Two 6002 bearings on a scoring spindle that runs at 7800 rpm need their inner rings held apart. The rings sit on a 15.01 mm seat and are 20.4 mm in outside diameter, with seals beyond that; the bearings are 9 mm wide, and their outer rings have 32 mm between a circlip and a shoulder in the housing. An M5 screw at the spindle's end clamps rings and spacer together with up to 14.2 mm² × 420 MPa = 6 kN, the housing is closed to most of the wood dust, and 600 saws are built a year.

Length is what matters here. The housing gives the bearings 32 mm, and two widths of 9 mm leave 14 mm for the sleeve. A longer one would force the outer rings against circlip and shoulder and load the balls all the time.

I turn it from free-cutting steel bar and face both ends, since ends out of square would tilt the rings at 7800 rpm. The 15.2 mm bore slides over the 15.01 mm seat. The outside is 19 mm, which stays 0.7 mm inside the rim of the inner rings and so cannot rub on the seals.

Chamfers of 0.3 mm leave a ring from 15.8 to 18.4 mm in contact, 70 mm². The screw's 6 kN puts 86 MPa on it, which this steel bears easily. The sleeve is blackened.

The model, in build123d:

```python
"""Scorer sleeve."""

import math
from functools import cache
from build123d import *

SCORER_BEARINGS = (15, 38)
X, Y, Z = Vector(1, 0, 0), Vector(0, 1, 0), Vector(0, 0, 1)
ADD = Mode.ADD


def outline(corners):
    """A face from corners (u, v), or (u, v, radius) where they are rounded."""
    if sum(a[0] * b[1] - b[0] * a[1] for a, b in zip(corners, [*corners[1:], corners[0]])) < 0:
        corners = corners[::-1]
    points, turns = [Vector(*c[:2]) for c in corners], []
    for k, corner in enumerate(corners):
        here = points[k]
        if len(corner) == 2 or not corner[2]:
            turns.append([here])
            continue
        back, ahead = (points[k - 1] - here).normalized(), (points[(k + 1) % len(points)] - here).normalized()
        half = math.acos(back.dot(ahead)) / 2
        reach, rise = corner[2] / math.tan(half), corner[2] / math.sin(half) - corner[2]
        turns.append([here + back * reach, here + (back + ahead).normalized() * rise, here + ahead * reach])
    edges = []
    for turn, following in zip(turns, [*turns[1:], turns[0]]):
        if len(turn) == 3:
            edges.append(Edge.make_three_point_arc(*turn))
        if (turn[-1] - following[0]).length > 1e-6:
            edges.append(Edge.make_line(turn[-1], following[0]))
    return Face(Wire(edges))


def turned(profile, mode=ADD, at=(0, 0)):
    """Revolves corners (radius, z) about an upright axis."""
    face = outline(profile)
    with BuildSketch(Plane((*at, 0), x_dir=X, z_dir=-Y)) as sketch:
        add(face)
    revolve(sketch.sketch, Axis((*at, 0), Z), mode=mode)


def broken(corners, edge):
    """Anticlockwise corners, with a chamfer on each that stands out."""
    result = []
    for before, here, after in zip([corners[-1], *corners], corners, [*corners[1:], corners[0]]):
        back, ahead = Vector(*before) - Vector(*here), Vector(*after) - Vector(*here)
        size = min(edge, back.length / 4, ahead.length / 4)
        result += [tuple(Vector(*here) + way.normalized() * size)[:2] for way in (back, ahead)] if size and ahead.cross(back).Z > 0 else [here]
    return result


def stepped(start, *steps, bore=0, edge=0):
    """A shaft or bush along z: each step is (diameter, the z at which it ends); edge is the lead-in on its corners."""
    profile = [(bore / 2, start)]
    for d, end in steps:
        profile += [(d / 2, profile[-1][1]), (d / 2, end)]
    profile.append((bore / 2, steps[-1][1]))
    turned(broken(profile, edge) if bore or not edge else [profile[0], *broken(profile, edge)[2:-2], profile[-1]])


@cache
def make_scorer_sleeve():
    with BuildPart() as p:
        stepped(0, (19, SCORER_BEARINGS[1] - SCORER_BEARINGS[0] - 9), bore=15.2, edge=0.3)
    return p.part


result = make_scorer_sleeve()
```
